Water pressure pulls a pump's rotor forward with about 60 N, and this ring turns with the rotor at up to 3,150 rpm and takes that pull on a fixed alumina face, 12 mm inside and 20 mm outside diameter. A rubber cup of 21.4 mm bore holds and drives the ring; the cup's floor lies 4 mm behind the alumina face, and the shaft through the middle is 11.96 mm. Nothing but the pumped water, at 2 to 110 °C, lubricates the contact, and 100,000 rings a year are needed.

Carbon against alumina is a pair that runs well in plain water and survives moments of poor film, such as each start. The ring is turned from resin-impregnated carbon tube and its running face is lapped flat.

It is 22 mm across, so the rubber grips it by 0.3 mm a side, and 4 mm thick. The 13 mm bore stays about 0.5 mm clear of the shaft. The ring is then located by its cup alone and can lie flat on the alumina.

Six radial grooves, 0.8 mm deep and about 2.7 mm wide, run right across the face. They part it into pads and bring water to each one. On the alumina, some 127 mm² of pad remains, so the load is 60 / 127 = 0.5 N/mm².

CAD program (FreeCAD, mm):

```python
"""Thrust ring. Radial grooves part its face into pads and feed them with water."""

import FreeCAD as App
import Part
from FreeCAD import Vector

THRUST_D = 22
THRUST_BORE = 13
THRUST_L = 4
THRUST_GROOVES, THRUST_GROOVE_D, THRUST_GROOVE_DEPTH = 6, 3, 0.8


def ring(outer, inner, length):
    return Part.makeCylinder(outer / 2, length).cut(Part.makeCylinder(inner / 2, length))


groove_length = THRUST_D - THRUST_BORE + 2
groove = Part.makeCylinder(THRUST_GROOVE_D / 2, groove_length)
groove.Placement = App.Placement(
    Vector((THRUST_D - groove_length) / 2, 0, THRUST_GROOVE_DEPTH - THRUST_GROOVE_D / 2),
    App.Rotation(Vector(0, 1, 0), 90),
)

thrust = ring(THRUST_D, THRUST_BORE, THRUST_L)
for i in range(THRUST_GROOVES):
    thrust = thrust.cut(groove.rotated(Vector(0, 0, 0), Vector(0, 0, 1), i * 360 / THRUST_GROOVES))

result = thrust
Part.show(result)
```
